To roll a robot's forearm, a small servo motor drives a larger gear beside it, and the part wanted here, 300 times a year, is the toothed piece on the motor's shaft. Taking the motor's flange face as zero, the 14 mm shaft has its shoulder at 4 mm and its end at 30 mm, with a 5 mm key and an M5 thread in the end; the driven gear has 60 teeth of module 1.5 and 20°, thinned by 0.05 mm, and lies at 21 to 31 mm on a parallel axis 66 mm away. The motor goes in with the part already fitted, through a 50 mm bore into a greased room that ends at 42 mm, and gives 3.8 N m at peak, in both directions, at about 2,600 rpm.

Two axes 66 mm apart at module 1.5 share 88 teeth, so this part has 28. The tooth force is only 3.8 / 0.021 = 181 N, but the teeth reverse all day in grease. I use 16MnCr5, turned, hobbed and case hardened, with the bore ground true to the teeth afterwards.

The teeth run from 20 to 32 mm, 1 mm past the gear at each end, so small errors along the shaft don't narrow the contact. Thinning them by 0.05 mm gives the pair 0.1 of play before hardening. The tips measure 45 mm and pass the 50 mm bore.

A 28 mm neck reaches back to the shaft's shoulder and leaves over 4 mm of steel outside the keyway. Bore and keyway go straight through, so the keyway can be broached in one pass. The part ends 2 mm beyond the shaft, so a washer under the M5 screw clamps it against the shoulder.

CAD program (CadQuery, mm):

```python
"""J4 pinion."""

import math
import cadquery as cq

LEAD_IN = 0.5
J4_MODULE = 1.5
J4_PINION_TEETH = 28
shaft_d, key = 14, 5
KEYWAY_DEPTH = {3: 1.4, 4: 1.8, 5: 2.3, 6: 2.8}
BACKLASH = 0.05  # off each gear's teeth

start, shoulder, end = 4, 20, 32
hub_r = 28 / 2
tip_r = J4_MODULE * (J4_PINION_TEETH + 2) / 2
bore_r = shaft_d / 2


def polar(r, angle):
    return r * math.cos(math.radians(angle)), r * math.sin(math.radians(angle))


def involute_teeth(module, teeth, backlash):
    """A 20 degree spur gear with a tooth on +x."""
    pitch_r = module * teeth / 2
    base_r, tip_r, root_r = pitch_r * math.cos(math.radians(20)), pitch_r + module, pitch_r - 1.25 * module

    def half_tooth(r):
        roll, at_pitch = math.acos(min(base_r / r, 1)), math.radians(20)
        return math.degrees((math.pi * module / 2 - backlash) / (2 * pitch_r) + math.tan(at_pitch) - at_pitch - math.tan(roll) + roll)

    radii, step = (root_r, pitch_r, tip_r), 360 / teeth
    gear = cq.Workplane("XY").moveTo(*polar(root_r, -half_tooth(root_r)))
    for angle in (step * k for k in range(teeth)):
        rising, falling = ([polar(r, angle + side * half_tooth(r)) for r in radii] for side in (-1, 1))
        gear = (
            gear.threePointArc(rising[1], rising[2])
            .lineTo(*falling[2])
            .threePointArc(falling[1], falling[0])
            .lineTo(*polar(root_r, angle + step - half_tooth(root_r)))
        )
    return gear.close()


# The turned blank, with every outer corner chamfered
blank = (
    cq.Workplane("XZ")
    .polyline([
        (hub_r - LEAD_IN, start),
        (hub_r, start + LEAD_IN),
        (hub_r, shoulder),
        (tip_r - LEAD_IN, shoulder),
        (tip_r, shoulder + LEAD_IN),
        (tip_r, end - LEAD_IN),
        (tip_r - LEAD_IN, end),
        (bore_r + LEAD_IN, end),
        (bore_r, end - LEAD_IN),
        (bore_r, start + LEAD_IN),
        (bore_r + LEAD_IN, start),
    ])
    .close()
    .revolve(360, (0, 0, 0), (0, 1, 0))
)

reach = bore_r + KEYWAY_DEPTH[key]
keyway = (
    cq.Workplane("XY", origin=(0, 0, start))
    .box(reach, key, end - start, centered=(False, True, False))
)

# The space around the teeth, turned by half a tooth
gear = (
    involute_teeth(J4_MODULE, J4_PINION_TEETH, BACKLASH)
    .extrude(end - shoulder)
    .rotate((0, 0, 0), (0, 0, 1), 0.5 * 360 / J4_PINION_TEETH)
)
hob = (
    cq.Workplane("XY")
    .circle(J4_MODULE * (J4_PINION_TEETH + 4) / 2)
    .extrude(end - shoulder)
    .cut(gear)
    .translate((0, 0, shoulder))
)

result = blank.cut(keyway).cut(hob)
```
